The driven wheels of a small delivery robot need a puncture-proof tyre. The robot steers by turning on the spot, so the tyre scrubs often.

- Rim: 216 mm seat, 24 mm between side walls of 225 mm diameter. One side wall unbolts.
- The axle must stand 137.5 mm above the road.
- The wheel arch has a radius of 156 mm about the axle; 30 mm is free on each side of the tyre's middle plane.
- Static load 270 N, shocks to 810 N, drive torque up to 38 N m.
- Sun, ozone, rain and road salt, up to 35 °C.
- It must not creep round the rim, and must be changeable with hand tools.
- 40 a year; one simple tool at most.

EPDM stands sun and ozone, and a solid section can't puncture. The tyre is compression moulded. All its faces open along the axle, so a plain two-part mould is enough.

The outside is 275 mm as moulded. Stretched over the seat, it grows to about 279, which leaves 16 mm to the arch. In rubber of 60 Shore A, about 4 N/mm², the static load flattens the tread by 2 to 3 mm, so the axle stands within 1 mm of its 137.5. The tread is a 33 mm round section: it meets the road on a narrow patch, so it scrubs less in a turn on the spot than a flat tread of that width.

The bead carries the torque. Its bore is 211 mm, stretched 2.4 percent over the 216 mm seat, and it is moulded 24.6 wide for a 24 mm gap. The stretch narrows it by 0.3, and the bolted side wall clamps the 0.3 that is left. The rubber above the bead overhangs each side wall by about 2 mm; the stretch lifts it about 2.5 clear of the wall's edge before loading. Chamfers of 0.5 help the bead over the rim.

The model, in build123d:

```python
"""Tyre, as moulded. z runs along the axle from the robot's middle; the tyre's middle plane lies at TRACK / 2."""

from functools import cache
from build123d import *

WHEEL_D, TRACK = 275, 450
TYRE_W = 33
RIM_FLANGE_D = 225
RIM_W = 24
TYRE_BORE = 211
BEAD_SQUEEZE = 0.6


@cache
def make_tyre():
    with BuildPart() as tyre:
        with BuildSketch(Plane.XZ) as section:
            with Locations(((WHEEL_D - TYRE_W) / 2, TRACK / 2)):
                Circle(TYRE_W / 2)
            with Locations((RIM_FLANGE_D / 2 + 0.2, TRACK / 2)):
                Rectangle(40, 2 * TYRE_W, align=(Align.MAX, Align.CENTER), mode=Mode.SUBTRACT)
            with Locations((TYRE_BORE / 2, TRACK / 2)):  # the bead, stretched on the rim and squeezed by the bolted side wall
                Rectangle(10, RIM_W + BEAD_SQUEEZE, align=(Align.MIN, Align.CENTER))
            chamfer(section.vertices().group_by(Axis.X)[0], 0.5)
        revolve(axis=Axis.Z)
    return tyre.part


result = make_tyre()
```
